- Seals a 4.8 mm sleeved cable where it leaves a fan's die-cast flange, to IP44, and guides it outward, away from the shaft. A clamp elsewhere takes the pull.
- Datums: the flange's outer face and the shaft axis.
- Opening: a slot 10 mm wide through a 3.5 mm plate. Its round inner end is centred 27 mm from the axis; its sides close in by 4° toward the inside.
- From 33 mm outward a web, 4.5 to 6.5 mm behind the face and 14 mm wide, closes the slot's back.
- Inside, a fixed rib 1.4 x 10 mm, centred 29.9 mm from the axis, ends 8.2 mm behind the face and can press on the part.
- 20 mm is free in front of the face.
- Fitted from inside by hand. 50,000 a year.

The part must fill a slot with drafted sides and grip a cable, so it is moulded in EPDM, which suits damp and weather.

A plug follows the slot's outline with 0.3 mm of squeeze on each side. Behind the plate a 2 mm thick collar laps the edge by 2.2 mm, so the sleeve can't be pulled out forwards. At the outer end the collar can't pass the web, so a heel climbs over it and hooks 2 mm behind. The heel's top is 8.5 mm behind the face; the rib ends at 8.2 mm and holds it down with 0.3 mm of squeeze.

The spout leans outward by 38° and stands 13.7 mm out of the face. Its 4.4 mm bore closes on the 4.8 mm cable. The mould parts on the plane of symmetry, with a core pin for the bore.

The part in build123d (millimetres):

```python
"""Cable sleeve. A slanted spout on a plug that shuts the notch from inside. Its own z is the cable's axis, pointing out of the flange.

The origin lies on the flange's outer face, 29.8 mm from the shaft axis. The plug is first drawn from the shaft axis, with z inward from that face.
"""

from math import cos, radians, sin
from build123d import *

DRAFT = 4
PLATE = 3.5
NOTCH_W, NOTCH_R = 10, 27
NOTCH_DEPTH, PORT_END = 4.5, 33
ROOF_Z = NOTCH_DEPTH + 2  # back of the web behind the slot
SLEEVE_ANGLE, SLEEVE_AT, SLEEVE_OUT = 38, 29.8, 10.5
SLEEVE_D, SLEEVE_NECK, NOSE_D, NOSE_TIP, NOSE_L = 9.4, 7, 8, 6, 4.5
SLEEVE_BORE = 4.4
PLUG_Z, LAP, SQUEEZE, HEEL_X = 1.5, 2, 0.3, 28.5


def profile(*corners):
    """Half section to revolve about z: corners are (r, z), or (r, z, radius) if rounded."""
    with BuildSketch(Plane.XZ) as half:
        Polygon(*[corner[:2] for corner in corners], align=None)
        for r, z, radius in (corner for corner in corners if len(corner) == 3):
            fillet(half.vertices().sort_by_distance((r, z, 0))[0], radius)
    return half.sketch


def notch(reach, depth, over=0):
    """The U-shaped room of the cable, out to the radius reach."""
    with BuildPart() as room:
        with BuildSketch():
            with Locations((NOTCH_R, 0)):
                Circle(NOTCH_W / 2 + over)
                Rectangle(reach - NOTCH_R + over, NOTCH_W + 2 * over, align=(Align.MIN, Align.CENTER))
        extrude(amount=depth, taper=DRAFT)
    return room.part


CABLE = Plane((SLEEVE_AT, 0, 0), x_dir=(0, 1, 0), z_dir=(sin(radians(SLEEVE_ANGLE)), 0, -cos(radians(SLEEVE_ANGLE))))

with BuildPart() as plug:
    add(notch(PORT_END + LAP, NOTCH_DEPTH, SQUEEZE))
    split(bisect_by=Plane.XY.offset(PLUG_Z))
    # a collar behind the plate, and a heel that hooks over the web under the fixed rib
    with BuildSketch(Plane.XY.offset(PLATE)):
        with Locations((NOTCH_R, 0)):
            Circle(NOTCH_W / 2 + LAP)
            Rectangle(NOTCH_W, NOTCH_W + 2 * LAP, align=(Align.MIN, Align.CENTER))
        split(bisect_by=Plane.YZ.offset(PORT_END + SQUEEZE), keep=Keep.BOTTOM)
    extrude(amount=LAP)
    for z, end in ((PLATE, PORT_END + SQUEEZE), (ROOF_Z, PORT_END + SQUEEZE + LAP)):
        with Locations((HEEL_X, 0, z)):
            Box(end - HEEL_X, NOTCH_W + 2 * LAP, ROOF_Z + LAP - z, align=(Align.MIN, Align.CENTER, Align.MIN))
with BuildPart() as sleeve:
    revolve(profile((0, -6), (SLEEVE_NECK / 2, -6), (SLEEVE_D / 2, SLEEVE_OUT, 0.3), (NOSE_D / 2, SLEEVE_OUT),
                    (NOSE_TIP / 2, SLEEVE_OUT + NOSE_L), (0, SLEEVE_OUT + NOSE_L)), Axis.Z)
    split(bisect_by=Plane(CABLE.location.inverse()).offset(NOTCH_DEPTH), keep=Keep.BOTTOM)
    add(CABLE.to_local_coords(plug.part))
    Hole(SLEEVE_BORE / 2)

result = sleeve.part
```
